A robot joint's gear turns the inner ring of a bearing; we need the piece that passes this motion to the next link. Datum: the ring's end face, z = 0, z pointing away from the gear.

- Inner ring: Ø68, standing 3 mm proud of the fixed outer ring (Ø90, 16 mm wide). Behind that, the gear's fixed parts are no wider than Ø90 as far as its housing (Ø110), which starts at z = −49.5. Twelve M5 threads on a 55 mm circle, the first at 15°.
- Link: bore Ø110 from z = −42.5 to −28, then a stop lip of Ø106. Eleven M4 come in radially at z = −34.5, from 40° to 320° in steps of 28°.
- A cable tube ends in the ring with a flange, Ø24 × 1 mm, on the face. Nothing may press on it. Cables leave through its 12 mm bore.
- A cable post with an M3 stud stands 18 mm off the axis, at 270°.

Peak torque 200 N m, tilting moment up to 200 N m. Two per arm, 2,000 a year.

The link's seat lies behind the whole bearing, round the gear's fixed parts. So the hub is a cup that reaches back over the bearing and those parts. It is round throughout, hence turned from 6061-T6, then drilled and tapped.

Its bore of 92 mm clears the fixed Ø90 ring by 1 mm. The outside is 109.92 mm in the link's seat, which gives the radial M4 about 9 mm of thread. It then steps down to 99 mm to pass the lip, and the step is the axial stop.

A recess of Ø68, 2.5 mm deep, centres the hub on the ring. The web over it is 8 mm, so a 16 mm M5 screw has 8 mm in steel. Drawn to 8 kN at 0.15 friction, the twelve carry 12 × 8,000 × 0.15 × 0.0275 = 396 N m, twice the peak.

A smaller recess clears the tube's flange by 0.25 mm all round. The 20 mm bore has a chamfered edge for the cables, and one M3 thread takes the post.

The part in FreeCAD (millimetres):

```python
"""Output hub 25. Its z = 0 lies 46 mm behind the brief's datum: the inner ring's end face is at z = 46 here."""

import math
import FreeCAD as App
import Part
from FreeCAD import Vector

GAP, SCREW_LINE, SEAT_END = 3.5, 11.5, 18
SEAT_PLAY = 0.08
LEAD_IN = 0.5
CLEAR = {2: 2.4, 2.5: 2.9, 3: 3.4, 4: 4.5, 5: 5.5, 6: 6.6, 8: 9}

# z = 0 is the middle of the gap between gear housing and link, and +z the output side.
seat = 110  # diameter in the link's mouth
collar_screw = 4
collar_angles = range(40, 321, 28)  # they leave out the link's throat, and so clock the module
gear = 90  # bore of the housing, and outside of bearing plate, spacer and output bearing
boss_bore = 20  # of the cup
crown = 99  # of the hub, where it passes the lip of its link
hub_circle = 55
hub_screw = (5, 12)  # thread, count
hub_web = 8  # under the heads of its screws
race = 68  # pitch circle of the crossed rollers
race_nose = 3  # the inner ring stands out by this, and centres the hub
race_z = 27  # rear face of the crossed roller bearing
race_width = 16

race_top = race_z + race_width
hub_face = race_top + race_nose
hub_top = hub_face + hub_web

TUBE_FLANGE = (2, 1)
FLANGE_RELIEF = 0.25
HUB_POST_RADIUS = 18


def chamfered(corners):
    """Corners (diameter, z), each with a chamfer if a third number gives one."""
    points = []
    for k, (d, z, *cut) in enumerate(corners):
        for other in (corners[k - 1], corners[(k + 1) % len(corners)]) if cut else ():
            share = cut[0] / math.hypot((other[0] - d) / 2, other[1] - z)
            points.append((d + (other[0] - d) * share, z + (other[1] - z) * share))
        points += [] if cut else [(d, z)]
    return points


def half_section(corners):
    points = [Vector(d / 2, 0, z) for d, z in chamfered(corners)]
    return Part.Face(Part.makePolygon(points + points[:1]))


def circle_of(diameter, count, z=0, start=None):
    """Places on a screw circle; they straddle the x axis unless a start angle is given."""
    first = 180 / count if start is None else start
    angles = [math.radians(first + k * 360 / count) for k in range(count)]
    return [Vector(diameter / 2 * math.cos(a), diameter / 2 * math.sin(a), z) for a in angles]


def hub_section():
    """Its recess shuts in the cable tube's flange without touching it."""
    outside = seat - SEAT_PLAY
    recess = boss_bore + 2 * (TUBE_FLANGE[0] + FLANGE_RELIEF)
    roof = hub_face + TUBE_FLANGE[1] + FLANGE_RELIEF
    return [(outside, GAP, 0.5), (outside, SEAT_END, LEAD_IN), (crown, SEAT_END), (crown, hub_top, 2),
            (boss_bore, hub_top, 1), (boss_bore, roof), (recess, roof), (recess, hub_face),
            (race, hub_face), (race, race_top + 0.5, 0.3), (gear + 2, race_top + 0.5), (gear + 2, GAP, 0.5)]


def make_output_hub():
    thread, count = hub_screw
    hub = half_section(hub_section()).revolve(Vector(0, 0, 0), Vector(0, 0, 1), 360)
    holes = [Part.makeCylinder(CLEAR[thread] / 2, hub_web, spot)
             for spot in circle_of(hub_circle, count, hub_face)]
    for spot in circle_of(2 * HUB_POST_RADIUS, 1, hub_face, start=-90):
        holes.append(Part.makeCylinder(3 / 2, hub_web, spot))  # M3
    for angle in collar_angles:
        a = math.radians(angle)
        outward = Vector(math.cos(a), math.sin(a), 0)
        holes.append(Part.makeCylinder(collar_screw / 2, (seat - gear) / 2,
                                       outward * (gear / 2) + Vector(0, 0, SCREW_LINE), outward))
    return hub.cut(holes)


result = make_output_hub()
Part.show(result)
```
